Design the compound gear that takes the drive from a motor pinion to the next gear of a hobby servo. Datum: its axis and its lowest face, height 0; mm.

- It turns freely on a fixed Ø1.5 steel pin, on a Ø4.6 pad at height 0. Another gear rests on it at 3.5.
- Input: brass pinion, 9 teeth, module 0.3, 20°, shift +0.5, 9.0 away toward −y, heights −0.9 to 1.5.
- Output: acetal wheel, 45 teeth, module 0.35, 25°, shift −0.3, 9.45 away toward −y, heights 1.5 to 3.0. It overhangs this gear.
- Backlash 0.04 in each mesh.
- A fixed wall stands 7.95 from the axis toward −y; the gear must drop past it.
- 0.010 N·m at stall, 2,900 rpm, greased.
- 200,000 a year.

The centres set the teeth: 51 for the wheel and 9 for the pinion. Both rows are moulded in one piece in PA6, whose teeth meet brass on one side and acetal on the other. Both rows and the bore are formed in the same mould half, so they run true to each other.

The wheel is 15.6 mm across and passes the fixed wall with 0.15 mm to spare. Its face is only 1 mm thick, leaving 0.5 mm under the overhanging wheel. The pinion runs the full 3.5 mm height and forms the shoulder for the gear above.

A shift of +0.3 keeps the 9-tooth pinion free of undercut at 25°. The bore is 1.53 mm, leaving 0.48 mm to the tooth roots. Three gates on the flat underside break off in 0.2 mm dimples at 3.3 mm radius, outside the thrust pad.

CAD program (build123d, mm):

```python
"""First gear. Lowest on the long pin"""

import math
from collections import namedtuple
from build123d import *

DRAFT = 0.5
DISH_DRAFT = 30
LEAD_IN = 0.3
RUNNING_PLAY = 0.03  # of the gears on their pins
Stage = namedtuple("Stage", "module pinion wheel angle shift backlash")
STAGE_1 = Stage(0.3, 9, 51, 20, 0.5, 0.04)  # a hobbed brass pinion
STAGE_2 = Stage(0.35, 9, 45, 25, 0.3, 0.04)  # 25 degrees gives the plastic teeth roots that bear the stall torque
TIP_RELIEF = 0.1  # modules off the tips of the pinions
DECK_Z = 22.4
PAD_H = 0.3
PIN_D = 1.5
PIN_LEAD_IN = 0.15
WHEEL_GAP = 0.5
GEAR_1_Z, GEAR_1_FACE = DECK_Z + PAD_H, 1
GEAR_2_Z = GEAR_1_Z + GEAR_1_FACE + WHEEL_GAP
GEAR_2_FACE = 1.5
GEAR_3_Z = GEAR_2_Z + GEAR_2_FACE + WHEEL_GAP
GEAR_1_H = GEAR_3_Z - GEAR_1_Z
GATES = 3
DIMPLE_D = 1.2
DIMPLE = 0.2
GEAR_1_GATE_R = 3.3
ON_BASE = (Align.CENTER, Align.CENTER, Align.MIN)


def lean(height, draft=DRAFT):
    """How far a drafted wall moves in over that height."""
    return height * math.tan(math.radians(draft))


def polar(radius, angle):
    return radius * math.cos(angle), radius * math.sin(angle)


def gear_outline(module, teeth, angle, shift, backlash, first_tooth, relief=0):
    """Involute teeth with round roots; one tooth points along first_tooth."""
    alpha = math.radians(angle)
    pitch_r = module * teeth / 2
    base_r = pitch_r * math.cos(alpha)
    tip_r = pitch_r + module * (1 + shift - relief)
    root_r = pitch_r - module * (1.25 - shift)
    foot_r = root_r + 0.25 * module
    start_r = max(foot_r, base_r)
    thickness = math.pi / 2 + 2 * shift * math.tan(alpha) - backlash / module / 2

    def half_angle(r):
        roll = math.acos(min(base_r / r, 1))
        return thickness / teeth + math.tan(alpha) - alpha - math.tan(roll) + roll

    radii = [start_r + (tip_r - start_r) * (k / 3) ** 1.3 for k in range(4)]
    step = 2 * math.pi / teeth
    rising = [polar(r, -half_angle(r)) for r in radii]
    falling = [polar(r, half_angle(r)) for r in reversed(radii)]
    with BuildLine() as tooth:
        Spline(*rising)
        Line(rising[-1], falling[0])
        Spline(*falling)
        ThreePointArc(falling[-1], polar(root_r, step / 2), polar(start_r, step - half_angle(start_r)))
    ring = Wire([edge.rotate(Axis.Z, first_tooth + 360 * n / teeth) for n in range(teeth) for edge in tooth.edges()])
    return Sketch([Face(ring)])


def pinion_outline(stage, toward):
    """The pinion of a stage, with a tooth toward its wheel."""
    return gear_outline(stage.module, stage.pinion, stage.angle, stage.shift, stage.backlash, toward, TIP_RELIEF)


def wheel_outline(stage, toward):
    """The wheel of a stage, with a gap toward its pinion."""
    return gear_outline(stage.module, stage.wheel, stage.angle, -stage.shift, stage.backlash, toward + 180 / stage.wheel)


def peg(d, z0, z1, places=((0, 0),), draft=DRAFT, mode=Mode.ADD):
    """Drafted round bosses or holes of the part being built: d across at z0, narrowing toward z1."""
    with Locations(*[Location((x, y, z0), (0 if z1 > z0 else 180, 0, 0)) for x, y in places]):
        if draft:
            Cone(d / 2, d / 2 - lean(abs(z1 - z0), draft), abs(z1 - z0), align=ON_BASE, mode=mode)
        else:
            Cylinder(d / 2, abs(z1 - z0), align=ON_BASE, mode=mode)


def mouth(d, z, way, places=((0, 0),), size=LEAD_IN):
    """A 45 degree lead-in on holes of that diameter, which open at z and run along way (1 up, -1 down)."""
    peg(d + 2 * size, z, z + way * 2 * size, places, draft=45, mode=Mode.SUBTRACT)


def gate_places(radius):
    return [polar(radius, math.radians(-90 + 360 * n / GATES)) for n in range(GATES)]


def gate_dimples(radius, z, way):
    """The dimples for the pin gates of the gear being built, which open at z and run along way."""
    peg(DIMPLE_D, z, z + way * DIMPLE, gate_places(radius), draft=DISH_DRAFT, mode=Mode.SUBTRACT)


def running_bore(z0, z1):
    """The bore of the gear being built, with a lead-in for its pin at the lower end."""
    peg(PIN_D + RUNNING_PLAY, z0, z1, draft=0, mode=Mode.SUBTRACT)
    mouth(PIN_D + RUNNING_PLAY, z0, 1, size=PIN_LEAD_IN)


with BuildPart() as gear:
    extrude(wheel_outline(STAGE_1, -90), amount=GEAR_1_FACE)
    extrude(pinion_outline(STAGE_2, -90), amount=GEAR_1_H)
    running_bore(0, GEAR_1_H)
    gate_dimples(GEAR_1_GATE_R, 0, 1)

result = gear.part
```
